Four raclette pans stand on this part, under a 650 W heater, and it must keep heat and spilt fat from the wiring below. From its middle, with the level on which the post feet stand as z = 0: pan bases of about 79 x 76 mm stand at (±58, ±51) and are drawn out to front and back. Post feet 25 mm wide are screwed through it with M3 at (±6.5, ±90), and carriers hold it with 2.9 mm screws at (±80, ±96), where the pans pass over; their low heads are 5 mm wide and 1 mm high. The heater's 6.5 mm legs come down at (±7, 60) through a 25 mm square flange with M3 screws at (0, 51) and (0, 69); an M4 earth stud stands at (0, 38). The plastic shell's top is at z = -1.9, with an upstand 1.5 mm high and 215.6 mm square. Each year 120,000 are needed.

Bright stainless 430 reflects the heat and wipes clean. At 0.4 mm the sheet weighs about 0.16 kg; its drawn forms give the stiffness.

- **Rim:** a bead 3.1 mm high runs round the 218 mm square. It holds back fat, and its outer edge hangs outside the shell's upstand, 0.7 mm clear of the shell.
- **Plinth:** the heater and earth holes lie on a plinth 5 mm high. A spill runs over the bead before it reaches them.
- **Pans:** recesses 1 mm deep locate them, and a 4 mm rib between the rows stops them at the back.
- **Corner screws:** they sit in dimples 1.2 mm deep, so that a pan slides over their heads.

The deck is blanked, drawn, restruck, trimmed and pierced. The forms are shallow, with sloping sides, to suit thin sheet.

CAD program (FreeCAD, mm):

```python
"""Deck."""

from math import cos, radians, sin, tan
import FreeCAD as App
import Part
from FreeCAD import Vector

SHELL_Z1 = 68
CLEAR_D = 3.2
DECK, DECK_R, DECK_T, BEAD_H, BEAD_W = 218, 17, 0.4, 3.1, 5
AIR_GAP, EDGE_GAP = 1.5, 0.7  # above the shell: under the field, and under the bead's edge
DECK_UNDER = SHELL_Z1 + AIR_GAP
DECK_Z = DECK_UNDER + DECK_T
RECESS, RECESS_DEPTH = (82, 80), 1  # one for each pan
PAN_STOP, PAN_STOP_H = (190, 17), 4  # rib between the rows of pans
PLINTH, PLINTH_Y, PLINTH_H = (30, 56), 52, 5  # higher than the bead, so that a spill runs over before it reaches the heater's holes
DECK_SCREW, DIMPLE_D, DIMPLE_DEPTH = (80, 96), 7.6, 1.2  # near each corner; sunk, since the pans pass over them
CARRIER_Y = 90
EARTH_Y = 38
EARTH_D = 4.5
POST_SCREW = (6.5, CARRIER_Y)
LOOP_R = 20
LEG_X = 7
LOOP_Y = 3 * LOOP_R
FLANGE_SCREWS = (LOOP_Y - 9, LOOP_Y + 9)
LEG_HOLE = 7
M3_CLEAR = 3.4
PAN_X = 58
PAN_Y = 51


def pair(x, y):
    return [(x, -y), (x, y)]


def four(x, y):
    return pair(-x, y) + pair(x, y)


def middle(edge):
    return edge.valueAt((edge.FirstParameter + edge.LastParameter) / 2)


def edges_at(shape, z):
    """The edges whose middle is at height z."""
    return [edge for edge in shape.Edges if abs(middle(edge).z - z) < 0.01]


def rounded(x, y, r, z0, z1):
    """A block from z0 up to z1 with rounded corners."""
    block = Part.makeBox(x, y, z1 - z0, Vector(-x / 2, -y / 2, z0))
    return block.makeFillet(r, edges_at(block, (z0 + z1) / 2))


def drafted(x, y, r, at, z0, z1, angle):
    """The rounded outline at z0, drawn to z1 and narrowing on the way."""
    height = abs(z1 - z0)
    inset = height * tan(radians(angle))
    if 2 * r > x - 0.01:
        return Part.makeCone(r, r - inset, height, Vector(*at, z0), Vector(0, 0, 1 if z1 > z0 else -1))

    a, b = x / 2, y / 2
    along_x = [Vector(-a, r - b, z0), Vector(a, r - b, z0), Vector(a - inset, r - b, z1), Vector(inset - a, r - b, z1)]
    along_y = [Vector(r - a, -b, z0), Vector(r - a, b, z0), Vector(r - a, b - inset, z1), Vector(r - a, inset - b, z1)]
    body = Part.Face(Part.makePolygon(along_x + along_x[:1])).extrude(Vector(0, y - 2 * r, 0))
    cross = Part.Face(Part.makePolygon(along_y + along_y[:1])).extrude(Vector(x - 2 * r, 0, 0))

    # a quarter of a cone in each corner
    low, high = (r, r - inset) if z1 > z0 else (r - inset, r)
    corners = []
    for i, (sx, sy) in enumerate([(1, 1), (-1, 1), (-1, -1), (1, -1)]):
        corner = Part.makeCone(low, high, height, Vector(0, 0, 0), Vector(0, 0, 1), 90)
        corner.rotate(Vector(0, 0, 0), Vector(0, 0, 1), 90 * i)
        corner.translate(Vector(sx * (a - r), sy * (b - r), min(z0, z1)))
        corners.append(corner)

    solid = body.multiFuse([cross, *corners]).removeSplitter()
    solid.translate(Vector(*at, 0))
    return solid


def dent(part, size, r, at, z, depth, angle, radii, under):
    """Presses a pocket (a bump, if depth is negative) into the face at z, for the surface that lies `under` the sheet's top."""
    way = 1 if depth > 0 else -1
    grow = way * under * (1 - sin(radians(angle))) / cos(radians(angle))
    tool = drafted(size[0] + 2 * grow, size[1] + 2 * grow, r + grow, at, z - under, z - under - depth, angle)
    tool = tool.makeFillet(radii[1] + way * under, edges_at(tool, z - under - depth))
    pressed = part.cut(tool) if depth > 0 else part.fuse(tool)

    rim = [edge for edge in edges_at(pressed, z - under) if tool.distToShape(Part.Vertex(middle(edge)))[0] < 0.01]
    return pressed.makeFillet(radii[0] - way * under, rim)


def deck_form(under):
    """The sheet's top is at z = 0 in the field."""
    form = rounded(DECK - 2 * under, DECK - 2 * under, DECK_R - under, BEAD_H - 15, BEAD_H - under)
    form = form.makeFillet(2.6 - under, edges_at(form, BEAD_H - under))
    form = dent(form, (DECK - 2 * BEAD_W,) * 2, DECK_R - BEAD_W, (0, 0), BEAD_H, BEAD_H, 35, (2.4, 1.2), under)
    for at in four(PAN_X, PAN_Y):
        form = dent(form, RECESS, 7, at, 0, RECESS_DEPTH, 70, (3, 3), under)
    for at in four(*DECK_SCREW):
        form = dent(form, (DIMPLE_D, DIMPLE_D), DIMPLE_D / 2, at, 0, DIMPLE_DEPTH, 35, (1, 0.8), under)
    form = dent(form, PAN_STOP, 7, (0, 0), 0, -PAN_STOP_H, 25, (1.6, 2), under)
    return dent(form, PLINTH, 8, (0, PLINTH_Y), 0, -PLINTH_H, 25, (1.2, 1.6), under)


DECK_HOLES = [*[((*at, 0), M3_CLEAR) for at in four(*POST_SCREW)], *[((*at, -DIMPLE_DEPTH), CLEAR_D) for at in four(*DECK_SCREW)],
              *[((x, LOOP_Y, PLINTH_H), LEG_HOLE) for x in (-LEG_X, LEG_X)], *[((0, y, PLINTH_H), M3_CLEAR) for y in FLANGE_SCREWS],
              ((0, EARTH_Y, PLINTH_H), EARTH_D)]

part = deck_form(0).cut(deck_form(DECK_T))

edge_z = SHELL_Z1 + EDGE_GAP - DECK_Z
skirt = rounded(DECK + 2, DECK + 2, DECK_R, edge_z - 15, edge_z)
inside = rounded(DECK - 2 * BEAD_W, DECK - 2 * BEAD_W, DECK_R, edge_z - 15, edge_z)
part = part.cut(skirt.cut(inside))

for at, d in DECK_HOLES:
    part = part.cut(Part.makeCylinder(d / 2, 2, Vector(*at), Vector(0, 0, -1)))

result = part
Part.show(result)
```
